A toothed belt turns the spindle of a wafer prealigner through this pulley, at a quarter of the motor's speed.

- Datum: spindle axis, underside of the lower bearing; depths downward.
- Spindle: 15 mm, with a flat 0.5 mm deep and 8 mm long, centred 8 mm down.
- A locknut, 21 mm down, clamps the bearing's inner ring (19.2 mm outside) through this part. The outer ring stands still.
- Belt: 3M, 6 mm wide, centred 17.5 mm down, its back 1.2 mm above the tooth tips. The motor's pulley has 18 teeth.
- Motor plate: underside 9 mm down, over the belt.
- Fitted from below, on a radius of about 17.5 mm: a home flag (two M2.5 screws, 8 mm apart, on the flat's side) and, after the belt, its lower flange (three M2.5).
- Peak torque 1.8 N m. Angles are always approached in one sense.
- 300 a year.

A quarter of the speed from 18 teeth needs 72 teeth, which makes 68 mm over the tips. The body is turned from 6061-T6 and the grooves are milled. These are standard 3M grooves with 0.05 mm of room at each flank. That is 0.1 / 34 rad = 0.17 degrees of play, which the one-sided approach takes out.

The rim is 7 mm wide for the 6 mm belt. Above it a 72 mm collar, 1 mm thick, stands 0.8 mm higher than the belt's back and stays 4 mm below the motor plate. The lower side is open, so the belt can be slipped on before its flange.

The 26 mm hub gives an M4 set screw 6 mm of length between its surface and the spindle's flat. Taken by the screw alone, the peak torque is 1.8 / 0.007 = 257 N. The top 4 mm are necked to 19 mm, so that the locknut's force reaches only the bearing's inner ring.

The part in CadQuery (millimetres):

```python
"""Spindle pulley. z = 0 is its underside, 21 mm below the bearing's, and z points up; the spindle's flat faces +x."""

from math import cos, hypot, radians, sin
import cadquery as cq

BOTH = (-1, 1)
PITCH = {2: 0.4, 2.5: 0.45, 3: 0.5, 4: 0.7, 5: 0.8, 6: 1, 8: 1.25}
SHAFT_D = 15
SHOULDER_D = 19
LOW_BEARING_Z = 69
BIG_TEETH = 72
BIG_D = 68
PULLEY_GROOVE, PULLEY_TIP_R = (1.28, 0.91, 7), 0.3  # the standard 3M groove, 1.9 wide: depth, radius, flank angle
PULLEY_Z = 48
PULLEY_W = 7
BIG_HUB_D = 26
BIG_GRUB_Z = 61
BELT_FLANGE_D = BIG_D + 4
BELT_FLANGE_SCREW_R = 17.5
FLAG_SCREWS = [(17.5, s * 4) for s in BOTH]


def ring(radius, count, first=0):
    return [(radius * cos(radians(first + k * 360 / count)), radius * sin(radians(first + k * 360 / count))) for k in range(count)]


def tap(body, points, size, depth):
    """Blind threads, drilled two pitches deeper."""
    holes = cq.Workplane("XY").pushPoints(points)
    core = holes.circle((size - PITCH[size]) / 2).extrude(depth + 2 * PITCH[size])
    thread = holes.circle(size / 2).extrude(depth)
    return body.cut(core).cut(thread)


BELT_FLANGE_SCREWS = ring(BELT_FLANGE_SCREW_R, 3, 60)


def tooth_form(depth, radius, flank):
    """A belt tooth or its groove: a round end that lies depth along -x, with flanks that open toward +x."""
    dx, dy = radius * sin(radians(flank)), radius * cos(radians(flank))
    x, y = radius - depth - dx, dy
    return (
        cq.Workplane("XY")
        .moveTo(x + dy, y + dx)
        .lineTo(x, y)
        .threePointArc((-depth, 0), (x, -y))
        .lineTo(x + dy, -y - dx)
        .close()
    )


def toothed_rim(diameter, teeth, width):
    """Standard 3M grooves: the belt's tooth has 0.05 of room at each flank and 0.11 under its crest."""
    groove = tooth_form(*PULLEY_GROOVE).extrude(width).val()
    grooves = (
        cq.Workplane("XY")
        .polarArray(diameter / 2, 0, 360, teeth)
        .eachpoint(lambda loc: groove.moved(loc))
    )
    return (
        cq.Workplane("XY")
        .circle(diameter / 2)
        .extrude(width)
        .cut(grooves)
        .edges("|Z")
        .filter(lambda e: hypot(e.Center().x, e.Center().y) > diameter / 2 - 0.01)
        .fillet(PULLEY_TIP_R)
    )


height = LOW_BEARING_Z - PULLEY_Z
hub = (
    cq.Workplane("XY", origin=(0, 0, PULLEY_W))
    .circle(BELT_FLANGE_D / 2)
    .extrude(1)
    .faces(">Z")
    .workplane()
    .circle(BIG_HUB_D / 2)
    .extrude(height - 4 - PULLEY_W - 1)
    .faces(">Z")
    .workplane()
    .circle(SHOULDER_D / 2)
    .extrude(4)
)
bore = cq.Workplane("XY").circle((SHAFT_D + 0.02) / 2).extrude(height)
grub = cq.Workplane("YZ").center(0, BIG_GRUB_Z - PULLEY_Z).circle(4 / 2).extrude(BIG_HUB_D / 2)

pulley = toothed_rim(BIG_D, BIG_TEETH, PULLEY_W).union(hub).cut(bore).cut(grub)
pulley = tap(pulley, FLAG_SCREWS + BELT_FLANGE_SCREWS, 2.5, 5.3)

result = pulley
```
